The oil cylinder in a prosthetic ankle needs a lower end that can be screwed out. From the seat shoulder in the body, upward positive, a 26 mm bore runs up and an M30 × 1 thread runs down, relieved over the first 1.6 mm below the seat; a 12 mm piston rod passes through the middle. The piston must come to rest on this part at 3.6 mm, as the ankle's stop, while from below a yoke with a 12.6 mm flat crown and 40° shoulders rises to -4.3 mm. Oil presses with 8.8 kN at the rated load and 12.5 kN at the 300 bar relief, rings of 1.5 mm cord are used for sealing, and grit and water wait outside. Yearly need: 1,500.

Only 7.9 mm lies between piston and yoke at the middle, and the rod's seal and a wiper have to fit there. I turn the cover from 7075-T6 with thread, pilot, rod bore and grooves in one chucking, so the rod runs true to the cylinder.

The upper face stands 3.6 mm above the seat and is the piston's stop. One ring seals the pilot in the 26 mm bore and one seals the rod, each cord squeezed 20 % in a 1.2 mm deep groove. Below them a wiper keeps dirt from the rod's ring. A recess in the underside, 19 mm wide and 2.7 mm deep, lets the yoke rise with 0.4 mm to spare.

The body's relief and the chamfer on the cover's lower end leave 4.3 turns of full thread to bear: 12.5 kN over π × 30 × 4.3 mm is 31 MPa, before allowing for the thread's form. Six holes take a pin socket; 55 N m seat the cover with about 9 kN, enough at the rated load but not at relief.

The part in FreeCAD (millimetres):

```python
"""Cylinder cover, upright, with z = 0 at its underside; the seat shoulder lies at z = 6.6.

COVER_Z and COVER_SEAT are the heights of underside and seat in the ankle; only their difference counts here.
"""

import math
import FreeCAD as App
import Part
from FreeCAD import Vector

BORE_D = 26
ROD_D = 12
COVER_THREAD = 30
COVER_Z = 17
COVER_SEAT = 23.6
GROOVE_W = 2
GROOVE_DEPTH = 1.2
LEAD_IN = 0.4
RELIEF_DEPTH = 0.7
RUN_PLAY = 0.04
COVER_H, COVER_NOSE_D, COVER_NOSE_Z, COVER_SEAL_Z, COVER_ROD_SEAL_Z = 10.2, 22, 9.9, 8.3, 7.9
COVER_RECESS_D, COVER_RECESS_DEPTH = 19, 2.7
WIPER_Z, WIPER_D, WIPER_W, WIPER_MOUTH_D = 4.5, 15, 1.6, 13.6  # a wiper keeps water and grit from the lower rod seal
SPANNER_HOLES, SPANNER_D, SPANNER_R, SPANNER_DEPTH = 6, 3, 11.9, 4  # 55 N m seat the cover with more than the oil's 8.8 kN


def tan(degrees):
    return math.tan(math.radians(degrees))


def outline(corners):
    """A face in the XZ plane through corners (u, v)."""
    points = [Vector(u, 0, v) for u, v in corners]
    return Part.Face(Part.makePolygon(points + points[:1]))


def drilled(d, depth, point=118):
    """A hole up from z = 0, ending in the drill's point."""
    wall = Part.makeCylinder(d / 2, depth)
    tip = Part.makeCone(d / 2, 0, d / 2 * tan(90 - point / 2), Vector(0, 0, depth))
    return wall.fuse(tip)


def groove(outer, root, middle, width):
    """The corners of a groove in a turned outline that runs toward +z."""
    return [(outer, middle - width / 2), (root, middle - width / 2), (root, middle + width / 2), (outer, middle + width / 2)]


def cover_profile():
    thread, land, rod, seat, c = COVER_THREAD / 2, (BORE_D - RUN_PLAY) / 2, ROD_D / 2, COVER_SEAT - COVER_Z, LEAD_IN
    neck = thread - RELIEF_DEPTH
    return [(COVER_RECESS_D / 2, 0), (neck, 0), (thread, RELIEF_DEPTH), (thread, seat - RELIEF_DEPTH), (neck, seat), (land, seat),
            *groove(land, BORE_D / 2 - GROOVE_DEPTH, COVER_SEAL_Z, GROOVE_W), (land, COVER_NOSE_Z), (COVER_NOSE_D / 2, COVER_H),
            (rod + c, COVER_H), (rod, COVER_H - c), *groove(rod, rod + GROOVE_DEPTH, COVER_ROD_SEAL_Z, GROOVE_W)[::-1], *groove(rod, WIPER_D / 2, WIPER_Z, WIPER_W)[:0:-1],
            (WIPER_MOUTH_D / 2, WIPER_Z - WIPER_W / 2), (WIPER_MOUTH_D / 2, COVER_RECESS_DEPTH), (COVER_RECESS_D / 2, COVER_RECESS_DEPTH)]


cover = outline(cover_profile()).revolve(Vector(0, 0, 0), Vector(0, 0, 1), 360)
hole = drilled(SPANNER_D, SPANNER_DEPTH).translated(Vector(SPANNER_R, 0, 0))
for i in range(SPANNER_HOLES):
    cover = cover.cut(hole.rotated(Vector(0, 0, 0), Vector(0, 0, 1), i * 360 / SPANNER_HOLES))

result = cover
Part.show(result)
```
